A robot's track arm swings on a hollow pivot, with the wheel's drive shaft (20 mm at most) running inside it; 200 pivots are needed a year. Measured from the pivot's inner end, it turns in a 6807 bearing at 0–7 mm and a 6909 at 53–65, and a seal of 50 mm bore runs at 66–73; the shaft's own bearings are a 6803 at 0–5 and a 6004 at 83–95. A KM8 nut (M40 × 1.5) at 8–17 presses with 33 kN, through a spring, on a worm wheel of 40.1 mm bore at 23–45, which slips at 230 N m between two plates at 22–25 and 45–48 (bore 40.3, 37.2 across flats), with a spacer from there to the 6909. The track arm starts at 80, with a 50 mm pilot bore 15.3 deep, six M6 screws on a 66 mm circle and a 6 mm dowel.

The tube carries clamping force, slip torque and four bearings within 95 mm, so I turn it from 42CrMo4 bar and zinc-plate it, with the bearing seats, the dowel holes and the seal's track masked: 8 µm of zinc would tighten by 0.016 mm seats and holes that are made only 0.01 mm tight. 

Outside, the diameters climb from 35 through 40 and 45 to 50 mm, so nut, clutch and the two outside bearings all go on from the inner end. The step at 65 mm takes the clutch's thrust through the 6909's inner ring. Two flats, 37 mm across, drive the plates.

The bore is 31 mm under the clutch and 38 mm under part of the 6909. There the section is smallest, 456 mm², so 33 kN gives 72 MPa of tension. The shear from 230 N m is highest at the flats, where the wall is 3 mm: at most 230,000 × 18.5 / 93,300 mm⁴ = 46 MPa. Both are low for this steel.

A flange, 80 mm across and 6 mm thick, holds six M6 threads and two reamed dowel holes. The 49.96 mm spigot beyond it centres the track arm and leaves a 4 mm wall round the 6004.

The part in CadQuery (millimetres):

```python
"""Pivot tube. z runs outward along its axis, and its inner end lies at z = 61."""

import cadquery as cq

BREAK, LEAD_IN = 0.5, 1  # chamfers
SLIP = 0.04
SNUG = 0.01
CASE_FLOOR = 68
TUBE_FLATS_END = 110
TUBE_START, TUBE_D, TUBE_FLATS, TUBE_SEAT, TUBE_FLANGE, TUBE_FLANGE_D, TUBE_PILOT_D = 61, 40, 37, 114, 135, 80, 50
ARM_IN = 141
TUBE_END = 156
ARM_PCD = 66
BEARINGS = {"6004": (20, 42, 12), "6803": (17, 26, 5), "6807": (35, 47, 7), "6909": (45, 68, 12)}  # bore, outside, width
BEARING_SEATS = {name: (bore + SNUG, outside - SNUG, width) for name, (bore, outside, width) in BEARINGS.items()}

small, large, inner, outer = (BEARING_SEATS[name] for name in ("6807", "6909", "6803", "6004"))

profile = [
    (inner[1] / 2 + BREAK, TUBE_START),
    (small[0] / 2 - BREAK, TUBE_START),
    (small[0] / 2, TUBE_START + BREAK),
    (small[0] / 2, CASE_FLOOR),
    (TUBE_D / 2 - LEAD_IN, CASE_FLOOR),  # M40 x 1.5
    (TUBE_D / 2, CASE_FLOOR + LEAD_IN),
    (TUBE_D / 2, TUBE_SEAT + 0.5),
    (large[0] / 2 - BREAK, TUBE_SEAT + 0.5),
    (large[0] / 2, TUBE_SEAT + 0.5 + BREAK),
    (large[0] / 2, TUBE_SEAT + large[2]),
    (TUBE_PILOT_D / 2 - BREAK, TUBE_SEAT + large[2]),
    (TUBE_PILOT_D / 2, TUBE_SEAT + large[2] + BREAK),
    (TUBE_PILOT_D / 2, TUBE_FLANGE),
    (TUBE_FLANGE_D / 2 - BREAK, TUBE_FLANGE),
    (TUBE_FLANGE_D / 2, TUBE_FLANGE + BREAK),
    (TUBE_FLANGE_D / 2, ARM_IN - BREAK),
    (TUBE_FLANGE_D / 2 - BREAK, ARM_IN),
    ((TUBE_PILOT_D - SLIP) / 2, ARM_IN),
    ((TUBE_PILOT_D - SLIP) / 2, TUBE_END - BREAK),
    ((TUBE_PILOT_D - SLIP) / 2 - BREAK, TUBE_END),
    (outer[1] / 2 + BREAK, TUBE_END),
    (outer[1] / 2, TUBE_END - BREAK),
    (outer[1] / 2, TUBE_END - outer[2]),
    (38 / 2, TUBE_END - outer[2]),
    (38 / 2, TUBE_SEAT + 6),
    (31 / 2, TUBE_SEAT + 6),
    (31 / 2, CASE_FLOOR + 12),
    (23 / 2, CASE_FLOOR + 12),
    (23 / 2, TUBE_START + inner[2]),
    (inner[1] / 2, TUBE_START + inner[2]),
    (inner[1] / 2, TUBE_START + BREAK),
]
tube = cq.Workplane("XZ").polyline(profile).close().revolve(360, (0, 0), (0, 1))

flats = (
    cq.Workplane("XY", origin=(0, 0, CASE_FLOOR))
    .pushPoints([(0, side * (TUBE_FLATS / 2 + 2)) for side in (1, -1)])
    .rect(TUBE_D, 4)
    .extrude(TUBE_FLATS_END - CASE_FLOOR)
)
tube = tube.cut(flats)

# tapped M6 holes and reamed dowel holes through the flange
flange_face = cq.Workplane("XY", origin=(0, 0, ARM_IN))
tube = (
    tube.copyWorkplane(flange_face)
    .polarArray(ARM_PCD / 2, 0, 360, 6)
    .hole(6, ARM_IN - TUBE_FLANGE)
    .copyWorkplane(flange_face)
    .polarArray(ARM_PCD / 2, 90, 360, 2)
    .hole(6 - SNUG, ARM_IN - TUBE_FLANGE)
)

result = tube
```
